- Plain bearing for one end of a small gear shaft in a servo; two per servo, 12,000 a year.
- Shaft: hardened and ground steel, 1.985 mm, journal 2.3 mm long, with a 0.25 mm fillet where it meets its hub.
- Hub: 2.8 mm across, runs against the bush's face as a thrust bearing.
- Housing: aluminium, hole 3.2 mm, 2.2 mm deep from its mouth; the thrust face must stand 0.2 mm out of it.
- Load: about 80 N radial with the gear stalled, about a third of that in use.
- Speed: up to 1,054 rpm, greased, reversing often.
- Radial play wanted when fitted: about 0.015 mm.

At stall the pressure is 80 N / (2 × 2 mm) = 20 MPa, and sliding is slow: π × 2 mm × 1,054 / 60 = 0.11 m/s. Greased phosphor bronze suits both. It is turned and reamed from bar in one clamping, which keeps bore and outside concentric.

The outside is 3.22 mm, 0.02 mm over its hole, so the press alone holds it. Pressing closes the bore by about 0.01 mm. The bore is therefore reamed to 2.01 mm, and ends near 2.00 mm for the play asked.

The length is 2.4 mm: 2.2 mm in the housing and 0.2 mm proud, so the hub rubs on bronze and never on aluminium. Two edges are broken. The outer edge at the far end, broken by 0.2 mm, leads the bush into its hole. The bore's edge at the thrust face is broken by 0.3 mm, to make room for the shaft's fillet. At 0.2 mm it would be 0.05 mm too small for a fillet of 0.25 mm, which would touch the bronze just before the hub does. At 0.3 mm the hub still runs on a ring of bronze (2.8 − 2.6) / 2 = 0.1 mm wide.

The model, in FreeCAD:

```python
"""Rear bush."""

import FreeCAD as App
import Part
from FreeCAD import Vector

SEAT_EDGE = 0.2
BORE_EDGE = 0.3  # clears the shaft's fillet of 0.25
REAR_BUSH = (2, 3.2)
BUSH_L = 2.4
BUSH_TIGHT = 0.02
BUSH_CLOSING = 0.01


def circles(shape, z, d):
    return [e for e in shape.Edges
            if isinstance(e.Curve, Part.Circle)
            and abs(e.CenterOfMass.z - z) < 1e-4
            and abs(e.Curve.Radius - d / 2) < 1e-4]


def shaft_bush(bore, seat):
    """The thrust face lies on z = 0."""
    bush = Part.makeCylinder((seat + BUSH_TIGHT) / 2, BUSH_L)
    bush = bush.cut(Part.makeCylinder((bore + BUSH_CLOSING) / 2, BUSH_L + 2, Vector(0, 0, -1)))
    bush = bush.makeChamfer(SEAT_EDGE, circles(bush, BUSH_L, seat + BUSH_TIGHT))
    bush = bush.makeChamfer(BORE_EDGE, circles(bush, 0, bore + BUSH_CLOSING))
    return bush


result = shaft_bush(*REAR_BUSH)
Part.show(result)
```
